A driverless truck finds its way with a rotating laser on its roof. The laser needs a stand that lets it look over what else is up there.

The laser weighs 2.4 kg and has a base 112 square, with four M6 threads on a 70 mm square in its underside. The middle of its window is 106 above its base. The tallest thing on the roof, an antenna, is 183 high. The roof is flat 3 mm sheet and can take pressed-in nuts. Along the truck, a cable gland ends 86 behind the laser's axis and a beacon begins 75 ahead of it. To the sides there is room for 200 each way.

The laser's bearings depend on the stand not swaying when the truck brakes or crosses a joint in the floor. We need 20 a year.

To look over the antenna, the laser's base has to be at least 77 above the roof. I make the stand 85 high, which puts the window's middle at 191.

It is a bridge of 4 mm S235 sheet, laser-cut and bent four times: a top, two upright sides and two feet turned outward. It is 136 long, which fits between gland and beacon. The sides are as long as the top, so they are very stiff along the truck, the way it brakes when driving ahead. The feet spread to 230 across and steady it the other way.

The ends are open. That lets a key reach the four M6 screws that come up through the top into the laser. Each foot has two 5.5 holes for M5 screws, 90 apart, outside the sides where they can be reached from above.

The model, in CadQuery:

```python
"""Sensor stand."""

import cadquery as cq

CLEAR = {4: 4.5, 5: 5.5, 6: 6.6, 8: 9, 10: 11, 12: 13.5, 14: 15.5, 16: 17.5}
LINER = 4
LIDAR_X = 465
STAND_HIGH = 85
STAND_SCREWS = [(LIDAR_X + x, y) for x in (-45, 45) for y in (-95, 95)]
LIDAR_SCREWS = [(-35, -35), (35, 35), (-35, 35), (35, -35)]


def both_halves(*corners, axis=0):
    """Corners of one half of an outline, with their mirror images across the line where that coordinate is 0."""
    return [*corners, *(tuple(-v if k == axis else v for k, v in enumerate(c)) for c in corners[::-1])]


near = both_halves((-115, 0), (-68, 0), (-68, STAND_HIGH - LINER))
far = both_halves((-115, LINER), (-68 - LINER, LINER), (-68 - LINER, STAND_HIGH))

stand = cq.Workplane("YZ").polyline([*near, *far[::-1]]).close().extrude(68, both=True)

# inside of the bends, then outside
stand = stand.edges(cq.selectors.BoxSelector((-1, -80, 1), (1, 80, STAND_HIGH - 1))).fillet(LINER)
stand = (
    stand.edges("|X and (<Z or >Z)")
    .filter(lambda e: abs(e.Center().y) < 80)
    .fillet(2 * LINER)
)

top = cq.Workplane("XY", origin=(0, 0, STAND_HIGH))
stand = (
    stand.copyWorkplane(top)
    .pushPoints([(x - LIDAR_X, y) for x, y in STAND_SCREWS])
    .hole(CLEAR[5])
    .copyWorkplane(top)
    .pushPoints(LIDAR_SCREWS)
    .hole(CLEAR[6])
)

result = stand
```
